A folding leg holds one front corner of an aircraft engine, and this member carries the leg at the side of the cradle. Measured from the leg's middle and its hinge pin, two 40 mm thick hinge brackets sit 81 mm fore and aft, each with a 102 mm wide slot from 25 to 127 mm outboard that drops over the member from above, its roof 25 mm below the pin; the cradle's arm, a tube 150 mm high and 100 mm wide, arrives crosswise from inboard, centred 211 mm aft and 100 mm below the pin. The engine presses down with 11 kN, 103 mm outboard of the pin, and on the road pushes outward with 8.3 kN, 740 mm above it; the front end will get a welded cap, the stand lives outdoors, and the yearly need is 80.

The outward push twists the member far more than the weight bends it, so it should be a closed tube. About the tube's centre the twist is 8.3 kN x 840 mm + 11 kN x 27 mm = 7.3 kN m.

A 150 x 100 mm box tube of S355 with a 10 mm wall takes that at about 30 MPa in shear. Its 100 mm width leaves 1 mm each side in the brackets' slots, for the tube's tolerance, and its depth matches the arm.

The aft end is mitred at 45 degrees to turn the corner into the arm, so that all four walls meet their counterparts. The tube is 374 mm long outboard and 274 mm inboard. Its front end is square and lies 12 mm beyond the front bracket, which leaves room for that bracket's weld.

Two saw cuts make it; it is then MIG welded and painted.

The model, in CadQuery:

```python
"""Outrigger beam.

The model lies on its side: x runs aft along the tube's centre line from its front end, 113 mm ahead of the leg's middle.
In the stand y is upright and +z points inboard, so the model's bottom is the outboard side.
"""

import cadquery as cq

CRADLE_BEAM = (100, 150, 10, 16)  # rails and outriggers: their walls take the twist of a leg that is pushed sideways
OUTRIGGER_X = (281, 605)

# the beam lies on its side
h, w, t, r = CRADLE_BEAM
length = OUTRIGGER_X[1] - OUTRIGGER_X[0]

# box tube along X
bore = (
    cq.Workplane("YZ")
    .rect(w - 2 * t, h - 2 * t)
    .extrude(length + h)
    .edges("|X")
    .fillet(r - t)
)
tube = (
    cq.Workplane("YZ")
    .rect(w, h)
    .extrude(length + h)
    .edges("|X")
    .fillet(r)
    .cut(bore)
)

# 45 degree mitre at the far end, longest at the bottom
mitre = (
    cq.Workplane("XZ")
    .polyline([
        (length + 2 * h, -2 * h),
        (length + 2 * h, 2 * h),
        (length - 2 * h, 2 * h),
    ])
    .close()
    .extrude(w, both=True)
)

result = tube.cut(mitre)
```
